A cord folds the fingertip of this prosthetic hand, and its length has to be set on the bench and again after it has bedded in. Design the piece that anchors the cord and sets it, 1.2 mm either way.

The cord arrives as two strands, each 0.6 mm thick, side by side on the axis of an M3 threaded hole, 4.6 mm long, in the fingertip's core. They must be knotted on the far side. At the hole's inner end 1 mm is free, up to the hook of the finger's return spring. Datum is the outer face of that hole. Beyond it a plastic cap leaves a space 4.6 mm across and 4.2 mm deep, then a narrower one for the knots. The cap comes off for adjustment.

If the motor stalls with only the tip held, the cord pulls with about 400 N. Sweat and splashes reach it. 800 a year.

A hollow screw does both jobs: the strands run through it, the knots sit behind its head, and each turn outward takes up one pitch, 0.5 mm. The bore is 1.3 mm, just enough for two 0.6 mm strands. On sharp mouths, 400 N on the knots can cut the cord, so both are rounded and polished: radius 0.3 mm at the head, where the knots bear, and 0.2 mm at the shank's end.

I turn it from 303 stainless, which resists sweat and machines cleanly at this size. The weakest section is the 2.3 mm relief under the head. With the bore taken out, 2.8 mm² remains, and 400 N gives about 140 MPa.

The shank is 5.2 mm long. Screwed home, it comes 0.6 mm out of the hole's inner end, 0.4 mm short of the spring. With the screw 2.4 mm out from its seat, 2.8 mm of shank is still in the hole, 2.5 mm of it full thread. The head is 4 mm across and 1.5 mm high, so it stays inside the cap at that setting. A slot or socket would cut into the knots' seat, so the head has two flats, 3 mm apart, for a small spanner. Off its seat nothing clamps the screw, so its thread takes medium thread locker, renewed at each adjustment.

The model, in build123d:

```python
"""Tendon adjuster. A hollow screw: the tendon's two ends are knotted behind its head, and a turn outward takes up 0.5.

z = 0 is the underside of the head, which lies on the hole's outer face only when the screw is home; z points outward, to the knots."""

from build123d import *

LEAD_IN = 0.3
CORD_HOLE = 1.3
HEAD_MOUTH_R = 0.3  # both mouths of the bore are polished too, so that they don't cut the cord
SHANK_MOUTH_R = 0.2
ADJUSTER_LENGTH = 5.2
ADJUSTER_HEAD_D = 4
ADJUSTER_HEAD = 1.5
ADJUSTER_FLATS = 3
CUT = Mode.SUBTRACT


def outline(corners, plane=Plane.XY):
    """A face through corners (u, v) or (u, v, radius)."""
    turn = sum(a[0] * b[1] - a[1] * b[0] for a, b in zip(corners, [*corners[1:], corners[0]]))
    with BuildSketch() as sketch:
        Polygon(*[c[:2] for c in (corners if turn > 0 else corners[::-1])], align=None)
        for u, v, radius in (c for c in corners if len(c) == 3):
            fillet(sketch.vertices().sort_by_distance((u, v, 0))[0], radius)
    return plane * sketch.face()


def slab(xs, ys, zs, r=0, along=Axis.Z, mode=Mode.ADD):
    """A box between two x, two y and two z, its edges along one axis rounded."""
    low, high = Vector(*map(min, (xs, ys, zs))), Vector(*map(max, (xs, ys, zs)))
    box = Solid.make_box(*(high - low), Plane(low))
    add(box.fillet(r, box.edges().filter_by(along)) if r else box, mode=mode)


def pocket(xs, ys, zs, r=0, along=Axis.Z):
    slab(xs, ys, zs, r, along, CUT)


def about(width, middle=0):
    return middle - width / 2, middle + width / 2


def turned(profile, mode=Mode.ADD):
    """Revolves corners (diameter, z) or (diameter, z, radius) about z."""
    revolve(outline([(d / 2, z, *r) for d, z, *r in profile], Plane.XZ), Axis.Z, mode=mode)


ADJUSTER = [(CORD_HOLE, -ADJUSTER_LENGTH, SHANK_MOUTH_R), (2.4, -ADJUSTER_LENGTH), (3, LEAD_IN - ADJUSTER_LENGTH), (3, -1), (2.3, -1), (2.3, 0), (ADJUSTER_HEAD_D, 0), (ADJUSTER_HEAD_D, ADJUSTER_HEAD), (CORD_HOLE, ADJUSTER_HEAD, HEAD_MOUTH_R)]

with BuildPart() as adjuster:
    turned(ADJUSTER)
    for side in (1, -1):
        pocket((side * ADJUSTER_FLATS / 2, side * 5), about(10), (0, ADJUSTER_HEAD))

result = adjuster.part
```
